Closes the gearbox that drives a toy car's rear wheels. Origin on the axle; x rearward, y up, z along the axle toward the cover; mm.

- Case: rim at z 15.2, outer radii 11.9 about the axle and 11.4 about (0, 12.5) and (0, 24), plus a pocket for a 20 mm motor with 15 mm flats at (-10.9, 21.1). Screw holes for 2.2 screws at (11, -6.6), (-11.4, 6), (-7.6, 33.8).
- Axle: 3 mm, turning. Its 5.4 mm collar ends at z 14.95 and can push with 90 N for 10 seconds.
- Fixed 2 mm gear shafts at (0, 12.5) and (0, 24), ending at z 18.3. The upper one's gear ends at z 9.5 and needs a stop.
- The motor's face at z 0 must be held in.
- Chassis boss: top at y -1, for a 2.6 screw at x -6.5, z 21.8.
- Greased inside; 200,000 yearly.

Steel turns directly in this cover, so I mould it in PA6, which wears well with grease. It is a 1.5 mm plate that follows the case's outline, with everything else standing on it along z for a straight pull.

The axle runs in a 3.2 mm bore. A 5 mm boss outside makes it 6.5 mm deep. The collar stops against the plate after 0.25 mm of play. A 90 N push goes almost wholly into the foot, whose slot is closed toward the plate and bears on the chassis screw after 0.15 mm. That screw stands 6.5 mm beside the axle, so the push also tips the cover with 90 x 6.5 = 585 N mm. The case screw at x 11 holds this over the 21 mm to the far side of the rim, with about 28 N.

Blind bosses hold the ends of the gear shafts. The upper one also reaches inward to z 9.75, where it stops the first gear with 0.25 mm of play. Two posts reach 15 mm in to the motor's face, 6 mm above and below its centre and on the side away from the gears.

A 2 mm foot rests on the chassis boss. Its screw slot is open at the end, which takes up small errors along the axle.

The part in CadQuery (millimetres):

```python
"""Drive cover."""

import math
import cadquery as cq

WALL = 1.5
FINE_DRAFT = 0.6
LEAD_IN = 0.3
RUN = 0.2
END_PLAY = 0.25
SCREW = dict(clear=2.9)
SMALL_SCREW = dict(clear=2.5, boss=4.6)
REAR_AXLE_D = 3
MODULE = 0.5
FACE = 2.5
SHAFT_D = 2
WHEEL_GAP = 1.4  # between wheels that overlap: end play and rocking take 1.1 of it at most
MOTOR_TEETH = 9
PINION_TEETH = 10
OUTPUT_FACE = 4
DRIVE_TEETH, LAST_PINION_TEETH, AXLE_TEETH = 36, 12, 38  # 9:36, 10:36, 12:38
MOTOR_D = 20
MOTOR_FLAT = 15
LAY_SHAFT = (18.2, 20)
SHAFT_2 = (0, MODULE * (AXLE_TEETH + LAST_PINION_TEETH) / 2)
SHAFT_1 = (0, SHAFT_2[1] + MODULE * (DRIVE_TEETH + PINION_TEETH) / 2)
MOTOR_CENTRES, MOTOR_DIP = MODULE * (DRIVE_TEETH + MOTOR_TEETH) / 2, 15  # the motor lies ahead of the first shaft and so many degrees below it
DRIVE_MOTOR = (-MOTOR_CENTRES * math.cos(math.radians(MOTOR_DIP)), SHAFT_1[1] - MOTOR_CENTRES * math.sin(math.radians(MOTOR_DIP)))
LOBES = [(at, MODULE * teeth / 2 + 0.8) for at, teeth in (((0, 0), AXLE_TEETH), (SHAFT_2, DRIVE_TEETH), (SHAFT_1, DRIVE_TEETH))]
CASE_WALL, AXLE_TUBE, GEAR_1_Z, DRIVE_SHAFT_Z = 1.4, (6.6, -22), 2.6, -1.7
GEAR_2_Z = GEAR_1_Z + FACE + WHEEL_GAP
GEAR_1_PINION_L, GEAR_2_PINION_L = (WHEEL_GAP + face + 0.5 for face in (FACE, OUTPUT_FACE))
CHAMBER_H = GEAR_2_Z + FACE + GEAR_2_PINION_L + 0.3
COVER_SCREWS = [(11, -6.6), (-11.4, 6), (-7.6, 33.8)]
FOOT_OFFSET, FOOT_Z, FOOT_T, FOOT_W = 7.5, (-7, 21.8), 2, 7


def slope(degrees):
    return math.tan(math.radians(degrees))


def post(at, d, root, tip):
    """A round boss or core pin along z, d across at its tip."""
    high = abs(tip - root)
    return cq.Workplane(obj=cq.Solid.makeCone(
        d / 2 + high * slope(FINE_DRAFT), d / 2, high,
        cq.Vector(at[0], at[1], root), cq.Vector(0, 0, math.copysign(1, tip - root)),
    ))


def seat(at, d, mouth, end, grip):
    """A hole that is parallel over the last length grip, and drafted from there to its mouth."""
    r = d / 2 + (end - mouth - grip) * slope(FINE_DRAFT)
    return (
        cq.Workplane("XZ", origin=(at[0], at[1], 0))
        .polyline([(0, mouth), (r + LEAD_IN, mouth), (r, mouth + LEAD_IN), (d / 2, end - grip), (d / 2, end), (0, end)])
        .close()
        .revolve(360, (0, 0, 0), (0, 1, 0))
    )


def fork(x, root, at, inner):
    """A foot with a slot for its screw, which stands at z = at. It reaches in as far as x = inner."""
    outer, r = x - FOOT_W / 2, SCREW["clear"] / 2
    more, flare = (at - root) * slope(FINE_DRAFT), 4 * slope(2)
    slot = (
        cq.Workplane("XZ")
        .moveTo(x - r, at)
        .threePointArc((x, at - r), (x + r, at))
        .lineTo(x + r + flare, at + 4)
        .lineTo(x - r - flare, at + 4)
        .close()
        .extrude(FOOT_T, both=True)
    )
    return (
        cq.Workplane("XY", origin=((outer + inner) / 2, 0, root))
        .rect(inner - outer + 2 * more, FOOT_T + 2 * more)
        .extrude(at + 2.8 - root, taper=FINE_DRAFT)
        .cut(slot)
    )


(mx, my), top, shaft_end = DRIVE_MOTOR, CHAMBER_H + WALL, DRIVE_SHAFT_Z + LAY_SHAFT[1]
gear_end = GEAR_1_Z + FACE + GEAR_1_PINION_L + END_PLAY
floor = cq.Workplane("XY", origin=(0, 0, CHAMBER_H))

cover = (
    floor.center(mx, my)
    .circle(MOTOR_D / 2 + CASE_WALL + 0.45)
    .extrude(WALL)
    .intersect(floor.center(mx, my).rect(MOTOR_FLAT + 2 * CASE_WALL + 0.9, 2 * MOTOR_D).extrude(WALL))
)
for at, r in LOBES:
    cover = cover.union(floor.center(*at).circle(r + CASE_WALL + 0.15).extrude(WALL))
cover = cover.union(floor.pushPoints(COVER_SCREWS).circle(SMALL_SCREW["boss"] / 2 + 0.15).extrude(WALL))

cover = cover.union(post((0, 0), AXLE_TUBE[0] - 0.6, top, top + 5))
for at in (SHAFT_1, SHAFT_2):
    cover = cover.union(post(at, 4.6, top, shaft_end + 1.4))
cover = cover.union(fork(-FOOT_OFFSET + 1, top - 0.5, FOOT_Z[1], -2))

cover = cover.union(post(SHAFT_1, 4.2, CHAMBER_H, gear_end))
for y in (-6, 6):  # the two posts hold the motor in
    cover = cover.union(post((mx - 2, my + y), 2.8, CHAMBER_H, 0))

for at, mouth in ((SHAFT_1, gear_end), (SHAFT_2, CHAMBER_H)):
    cover = cover.cut(seat(at, SHAFT_D + 0.05, mouth, shaft_end + 0.2, 2.5))
cover = cover.cut(seat((0, 0), REAR_AXLE_D + RUN, CHAMBER_H, top + 5, 3))
cover = cover.cut(floor.pushPoints(COVER_SCREWS).circle(SMALL_SCREW["clear"] / 2).extrude(WALL))

result = cover
```
